- A folding grill has two half-frames that cross on one axis. This rail joins a firebox wall to a leg panel, and turns just inside the other half's rail.
- Datum: pivot axis; s up the rail, y toward the firebox wall, x inward from the grill's end.
- Other rail: web from x = 0 to 1.5, with a wave washer that needs 0.7 mm beside it. Pivot shoulder 6 mm.
- The other rail's flanges end 8 mm above and below the pivot, and must stop on this rail when the frames are 71.2° apart.
- Folded, the other rail's lower flange has its inside face at y = 9.5.
- Firebox wall: outer face at y = 9.5; 3 mm rivets at x = 15, s = 45, 193 and 211.
- Leg panel: inner face at y = −11; M4 screw at x = 11, s = −19; its foot has a hook that takes an edge up to 1.7 mm thick, at s = −210.
- A catch tooth, 7 mm wide, enters by 2 mm at s = −77 when folded.
- Foot load 56 N, 129 mm sideways from the pivot. Floor 168 mm below the pivot, top of the wall's rim 192 mm above it, with each frame leaning 35° from the vertical in use.
- 40,000 a year; heat and rain.

This rail has to give the other one something to stop against. Two ears do it: a 22 × 16 mm block of web round the pivot, turned 71.2° so that its edges meet the other rail's flange ends squarely. They are part of the blank, so the stop costs no extra piece.

The rail is stamped from 1.52 mm 430 stainless in a progressive die. One flange carries the wall above the pivot, another the leg panel below. Both start 11 mm from the axis, clear of the crossing. Below s = −32 a third flange turns the leg into a channel; its outer face at y = 9.5 lies against the inside of the other rail's flange when folded.

The pivot hole is 6.2 mm, for a free turn on the 6 mm shoulder. The catch drops into a 7.5 × 4 mm slot. The weakest place is the 16 mm web where the upper flange begins: 56 N × 129 mm / 64 mm³, about 110 MPa.

The model, in CadQuery:

```python
"""Inner rail.

z is the brief's s. x = 0 is the web's outer face, 2.22 mm in from the grill's end, and x runs outward, so the part lies on -x.
"""

from math import cos, radians, sin
import cadquery as cq

HEIGHT = 360
PIVOT_HEIGHT = 168
LEAN = 35  # of each half from the vertical
THIN, THICK = 0.76, 1.52  # sheet gauges, each bent to an inside radius of its thickness
SIN, COS = sin(radians(LEAN)), cos(radians(LEAN))
TOP = HEIGHT - PIVOT_HEIGHT
RAIL, RAIL_TOP = 22, TOP - 3.5
BOSS = 19  # the web widens round the pivot
WEB, WEB_TIP = RAIL / 2 - 2 * THICK, -3  # offsets of the web's edges; its free edge tapers toward the rim
FLANGE_INSET, FLANGE_START, FLANGE_END = 19.5, 11, 228
STOP_STATION = 8  # the outer rail's flanges end here, and butt on the inner rail's ears
OVERTRAVEL = 1.2  # degrees that the ears let the frames open past the working angle, which the end walls set
CHANNEL_START, CHANNEL_INSET = -32, 13  # third side of the inner rail
WASHER_GAP = 0.7  # for a DIN 137 M6 wave washer
INNER_INSET = THICK + WASHER_GAP
PIVOT_HOLE = 6.2
RIVET_HOLE = 3.2
RIVET_INSET, RIVET_STATIONS, THIRD_RIVET = 15, (45, 211), 193  # the third is at the top of the inner rail
SCREW_INSET, SCREW_STATION, SCREW_HOLE = 11, -19, 4.5  # clearance for M4
TOE_R = 0.85
TOE_PLAY = 0.3
TOE_OFFSET = TOE_R - RAIL / 2
TOE_STATION = (TOE_OFFSET * SIN + TOE_R + THIN - PIVOT_HEIGHT) / COS
SPRING_R = 1.9
TOOTH_STATION = -77
TOOTH_SLOT = (7.5, 4)


def at_height(offset, z):
    """The point of a half with this offset that lies z above the pivot."""
    return offset, (z + offset * SIN) / COS


def flange(offset, low, high, reach):
    """A flange with its bend, on the web's edge at this offset, from station low to high."""
    leg = reach - INNER_INSET - 2 * THICK
    inside, outside = THICK, 2 * THICK
    mid = cos(radians(45))
    plane = cq.Plane(origin=(-2 * THICK, offset, (low + high) / 2), xDir=(-1, 0, 0), normal=(0, 0, -offset))
    return (
        cq.Workplane(plane)
        .moveTo(leg, outside)
        .lineTo(0, outside)
        .threePointArc((-outside * mid, outside * mid), (-outside, 0))
        .lineTo(-inside, 0)
        .threePointArc((-inside * mid, inside * mid), (0, inside))
        .lineTo(leg, inside)
        .close()
        .extrude((high - low) / 2, both=True)
    )


back = WEB - THICK
toe, heel = at_height(-WEB, -PIVOT_HEIGHT), at_height(back, -PIVOT_HEIGHT)
top = [at_height(WEB, RAIL_TOP), at_height(WEB_TIP, RAIL_TOP)]
flanges = [
    (WEB, FLANGE_START, FLANGE_END, FLANGE_INSET),
    (-WEB, TOE_STATION + TOE_PLAY, -FLANGE_START, FLANGE_INSET),
    (back, heel[1] + 3, CHANNEL_START, CHANNEL_INSET),
]
stations = [*RIVET_STATIONS, THIRD_RIVET]
outline = [*top, (-WEB, FLANGE_START), toe, heel, (back, CHANNEL_START + 2), (WEB, CHANNEL_START + 6)]

# ears, square to the outer rail at the stop
ears = (
    cq.Workplane("YZ")
    .rect(RAIL, 2 * STOP_STATION)
    .extrude(-THICK)
    .rotate((0, 0, 0), (1, 0, 0), 2 * LEAN + OVERTRAVEL)
)
boss = cq.Workplane("YZ").circle(BOSS / 2).extrude(-THICK)
tooth_slot = (
    cq.Workplane("YZ", origin=(0, 0, TOOTH_STATION + SPRING_R / 2))
    .rect(*TOOTH_SLOT)
    .extrude(-THICK)
    .edges("|X")
    .fillet(0.8)
)
part = cq.Workplane("YZ").polyline(outline).close().extrude(-THICK).union(ears).union(boss).cut(tooth_slot)

for offset, low, high, reach in flanges:
    part = part.union(flange(offset, low, high, reach))

rivet_holes = (
    cq.Workplane("XZ")
    .pushPoints([(INNER_INSET - RIVET_INSET, s) for s in stations])
    .circle(RIVET_HOLE / 2)
    .extrude(RAIL, both=True)
)
screw_hole = (
    cq.Workplane("XZ")
    .center(INNER_INSET - SCREW_INSET, SCREW_STATION)
    .circle(SCREW_HOLE / 2)
    .extrude(RAIL, both=True)
)
pivot_hole = cq.Workplane("YZ").circle(PIVOT_HOLE / 2).extrude(2 * THICK, both=True)

result = part.cut(rivet_holes).cut(screw_hole).cut(pivot_hole)
```
